- Two jobs in a microscope objective: hold the last lens, and limit the light beam to 8.6 mm across just ahead of it.
- Datum: the rear rim of the neighbouring cell on the specimen side, on which this cell stands. That cell has a 13 mm mouth, 2.6 mm deep, with glass at its floor.
- The barrel's 15 mm H6 bore surrounds and centres it.
- Lens: 11 mm h6. Its hollow front is 9.6 mm across, inside a flat land out to 10.7 mm that lies 0.32 mm ahead of the datum. Its rim ends 2.05 mm behind, its rear crown 2.8 mm behind.
- A tube of 13 mm bore and 14.9 mm outside presses on the cell 5 mm behind the datum.
- Production: 20,000 a year.
- Axial force of 100 N, up to 5 mm off centre, passes from neighbour to tube and must miss the glass. Stray light is to be absorbed.

One edge can do both jobs: the opening that limits the beam also forms the lens seat. It is 8.6 mm across, and the lens's flat land rests on the ring round it, so the aperture is cut true to the lens pocket.

The metal ahead of the seat is 2 mm thick and forms a 12.7 mm nose. The nose enters the neighbour's mouth with 0.15 mm of clearance all round and stops 0.3 mm short of the glass there. The 14.99 mm h6 outside does the centring.

The lens sits in an 11.02 mm pocket and is held by elastic adhesive in a 0.2 mm gap round its rear edge. Behind it, a 13 mm mouth matches the tube's bore, so the tube bears on the rim, 2.2 mm behind the lens crown, and the force stays in metal.

The cell is turned from brass, with pocket, seat, shoulder and rim in one chucking, and blackened.

CAD program (CadQuery, mm):

```python
"""Singlet cell."""

import math
import cadquery as cq

SHOULDER_Z = 34.3
EDGE = 0.2  # broken edges
BORE_D = 15  # centres the cells
PARFOCAL = 45
OBJECT_GAP, FRONT_GAP, MIDDLE_GAP, REAR_GAP = 12.3, 0.4, 0.4, 3.3  # air on the axis
LENS_D = 11
MENISCUS_T = 4.2
MIDDLE_T = (3.4, 1.7)
REAR_T = (3.6, 6.5)
SINGLET_R, SINGLET_T = (51.83, 20.45), 2.9  # glass 728285
SINGLET_CLEAR = 9.6
MENISCUS_Z = SHOULDER_Z - PARFOCAL + OBJECT_GAP
MIDDLE_Z = MENISCUS_Z + MENISCUS_T + FRONT_GAP
REAR_Z = MIDDLE_Z + sum(MIDDLE_T) + MIDDLE_GAP
SINGLET_Z = REAR_Z + sum(REAR_T) + REAR_GAP
CELL_D = BORE_D - 0.01
SINGLET_CELL_Z = 25.2
TUBE_Z = 30.2
CELL_NOSE_D, CELL_NOSE_H = 12.7, 2.3  # stands proud of the glass
MOUTH_D, MOUTH_H = 13, 2.6
APERTURE_D = 8.6  # aperture stop in the singlet cell
LENS_PLAY = 0.02  # in the pocket that centres a lens
WELL_W, WELL_H = 0.2, 1.2  # ring gap round a lens's rear edge, filled with elastic adhesive once the lens is seated


def sag(radius, d):
    """How far a lens face lies in front of its vertex at the diameter d."""
    return radius - math.copysign(math.sqrt(radius**2 - d**2 / 4), radius)


CELL_NOSE = [(CELL_NOSE_D - EDGE, -CELL_NOSE_H), (CELL_NOSE_D, EDGE / 2 - CELL_NOSE_H), (CELL_NOSE_D, 0)]


def turned(contour):
    """The solid between a contour and the axis."""
    points = [(0, contour[0][1]), *[(d / 2, z) for d, z in contour], (0, contour[-1][1])]
    return cq.Workplane("XZ").polyline(points).close().revolve(360, (0, 0, 0), (0, 1, 0))


def cell_land(height):
    """The outside that slides in the bore. A cell's origin is the middle of its shoulder."""
    return [(CELL_D - 2 * EDGE, 0), (CELL_D, EDGE), (CELL_D, height - EDGE), (CELL_D - 2 * EDGE, height)]


def cell_inside(height, seat, well, tip):
    """From the rim: mouth, adhesive well, lens pocket, seat and opening."""
    well_d, pocket_d = LENS_D + 2 * WELL_W, LENS_D + LENS_PLAY
    return [(MOUTH_D + 2 * EDGE, height), (MOUTH_D, height - EDGE), (MOUTH_D, height - MOUTH_H),
            (well_d, height - MOUTH_H), (well_d, well), (pocket_d, well - WELL_W), (pocket_d, seat),
            (APERTURE_D, seat), (APERTURE_D, tip + EDGE), (APERTURE_D + 2 * EDGE, tip)]


height = TUBE_Z - SINGLET_CELL_Z
seat = SINGLET_Z - sag(SINGLET_R[0], SINGLET_CLEAR) - SINGLET_CELL_Z
well = SINGLET_Z + SINGLET_T - sag(SINGLET_R[1], LENS_D) - SINGLET_CELL_Z - WELL_H

ring = turned(CELL_NOSE + cell_land(height)).cut(turned(cell_inside(height, seat, well, -CELL_NOSE_H)))

result = ring
```
